A flatbed's headboard needs tying to the floor at its two outer ends, and this plate does it, one on each side. x runs rearward from the bed's front edge, z up from the ground.

- The floor's top is at z 700. Its folded edge is a flat face from z 640 to 693, ending at x 1,378.
- The headboard's front face is at x 1,332. It rises from z 700 to 1,280 and has a 50 mm lip folded rearward at its top.
- The plate lies flat against both, outside them, and is welded on.
- The floor in front of the headboard must stay open for side loading.
- On a 30% slope 800 kg leans on the headboard with 2.25 kN, 290 mm up. Posts take most of it; allow 62 N m for each cheek, 50 mm above the floor.
- Weather and knocks; 120 a year.

A flat plate can join the two faces because both end in the same plane. I laser-cut it from 3 mm S235, like the sheets it is welded to, with no fold.

Forward of the headboard it stays at or below floor level, so nothing stands in the way of side loading. There it runs along the floor's edge from x 1,170, which gives over 200 mm of weld to hold the headboard's moment.

Above the floor it stands behind the headboard's face. At the top it is 52 mm wide and closes the end of the 50 mm lip. Its narrowest place is 47 mm, about 50 mm above the floor. There 62 N m gives 62,000 / (3.04 × 47² / 6) = 55 MPa. A 75 mm radius leads from there into the wide foot, so the rear corner has no notch to crack from.

The foot goes on behind the floor to x 1,466 and has a slanted slot of 84 × 15 mm.

The model, in CadQuery:

```python
"""Cheek, drawn flat: x runs rearward from the bed's front edge, y up from the ground, and z through the plate."""

import cadquery as cq

T3 = 3.04
DECK_Z = 700
HEADBOARD_X = 1332
HEADBOARD_TOP = 1280
CHEEK_OUTLINE = [
    (1170, DECK_Z), (HEADBOARD_X, DECK_Z, 3), (HEADBOARD_X, HEADBOARD_TOP, 5), (1384, HEADBOARD_TOP, 5), (1396, 1200, 400), (1402, 1020, 2500),
    (1392, 856, 1000), (1372, 700, 75), (1466, 664, 18), (1466, 577, 20), (1204, 579, 3), (1170, 639)]
CHEEK_SLOT = ((1413, 630), 84, 15, -57)  # middle, length, width, angle


def outline(corners):
    """A face through corners (x, y) or (x, y, radius)."""
    points = [corner[:2] for corner in corners]
    face = cq.Sketch().polygon(points + points[:1])
    for corner in corners:
        if len(corner) > 2:
            nearest = cq.selectors.NearestToPointSelector((*corner[:2], 0))
            face = face.reset().vertices(nearest).fillet(corner[2])
    return face.reset()


middle, length, width, angle = CHEEK_SLOT
slot = (
    cq.Workplane("XY", origin=(*middle, 0))
    .transformed(rotate=(0, 0, angle))
    .rect(length, width)
    .extrude(T3)
    .edges("|Z")
    .fillet(2)
)

result = cq.Workplane("XY").placeSketch(outline(CHEEK_OUTLINE)).extrude(T3).cut(slot)
```
